- Drives a rod in a 25 mm bore at up to 8 bar and 500 mm/s, and turns with it. Datum: the piston's rear face, z forwards.
- Rod: 12.02 mm in diameter, z1.5 to z16, where a 16 mm shoulder stands. From z1.5 it ramps down to a groove 11 mm in diameter, z-1.7 to z0, then comes a bead of 12.02 mm.
- The joint is permanent and airtight, with a 12 x 1.5 mm O-ring on the rod.
- Carries two U-seals, 25 x 19 x 3.25 mm, facing opposite ways; a slit ring magnet, 18 x 22.5 x 4 mm; and over it a slit guide band, 24.75 mm outside and 4 mm wide.
- Lands at each end on an elastic ring, 20 to 23.5 mm in diameter, with up to 1.15 kN.
- The magnet must work switches outside the barrel.
- 1,500 a year.

The magnet's field has to reach outside, so the piston must not be magnetic. It is turned from 6061, which is also soft enough to crimp.

A thin collar behind the rear face is pressed into the rod's groove. It holds the piston against the shoulder without a nut, and takes no length from the 16 mm. The program shows the collar closed, 11 mm inside and 13.3 mm outside. It is to be turned 12 mm inside and 14.1 mm outside, which is the same cross-section, so that it can be pressed over the rod's bead first.

The U-seals lie in 3.5 mm grooves near the ends, 19 mm at the root. Magnet and band share the middle groove, 18 mm at the root and 4.4 mm wide. The body is 24.4 mm in diameter, so the band guides and the metal stays clear of the bore.

Outside each seal, 1.2 mm of wall meets the damping ring. With 1.15 kN centred 1.4 mm out from the groove's root, it bends to about 110 MPa. That is well below the yield of 6061-T6; its life under repeated hits is to be tested.

The O-ring's groove lies under the front seal, with 2.3 mm of metal between them, and squeezes the cord by 0.3 mm.

CAD program (FreeCAD, mm):

```python
"""Piston, with its collar drawn as closed into the rod's groove, not as turned."""

import FreeCAD as App
import Part
from FreeCAD import Vector

EDGE, LEAD_IN = 0.3, 0.5
HOUSING_D = 83
PISTON_L = 16
PISTON_D = 24.4
PISTON_BORE = 12
CUP_BORE = 19
CUP_GROOVE_W = 3.5
PISTON_LAND = 1.2
BAND_W = 4.4
MAGNET_BORE = 18
CRIMP_BORE = 11
CRIMP_D = 13.3
CRIMP_L = 1.7
PISTON_OUTSIDE = [(CRIMP_D, -CRIMP_L), (CRIMP_D, 0), (PISTON_D, 0, EDGE), (PISTON_D, PISTON_L, EDGE)]
PISTON_INSIDE = [(CRIMP_BORE, -CRIMP_L), (CRIMP_BORE, 0), (PISTON_BORE, 0), (PISTON_BORE, PISTON_L, LEAD_IN)]
PISTON_SEALS = [(CUP_BORE, PISTON_LAND, PISTON_LAND + CUP_GROOVE_W), (CUP_BORE, PISTON_L - PISTON_LAND - CUP_GROOVE_W, PISTON_L - PISTON_LAND)]
PISTON_CORE_SEAL = (14.4, 12, 14)  # shuts the way along the rod
PISTON_BAND = (MAGNET_BORE, (PISTON_L - BAND_W) / 2, (PISTON_L + BAND_W) / 2)


def half_section(outside, inside):
    """The face that is revolved into a turned piece."""
    points = outside + inside[::-1]
    corners = [Vector(d / 2, 0, z) for d, z, *_ in points]
    outline = []
    for i, corner in enumerate(corners):
        if len(points[i]) == 3:
            edge = points[i][2]
            for neighbour in (corners[i - 1], corners[(i + 1) % len(corners)]):
                outline.append(corner + (neighbour - corner).normalize() * edge)
        else:
            outline.append(corner)
    return Part.Face(Part.makePolygon(outline + outline[:1]))


def ring(inner, outer, z0, z1):
    base = Vector(0, 0, z0)
    return Part.makeCylinder(outer / 2, z1 - z0, base).cut(Part.makeCylinder(inner / 2, z1 - z0, base))


def groove(root, z0, z1, rim=HOUSING_D):
    return ring(min(root, rim), max(root, rim), z0, z1)


outside = PISTON_OUTSIDE
inside = PISTON_INSIDE

part = half_section(outside, inside).revolve(Vector(0, 0, 0), Vector(0, 0, 1), 360)
for g in (*PISTON_SEALS, PISTON_BAND):
    part = part.cut(groove(*g))
part = part.cut(groove(*PISTON_CORE_SEAL, rim=PISTON_BORE))

result = part
Part.show(result)
```
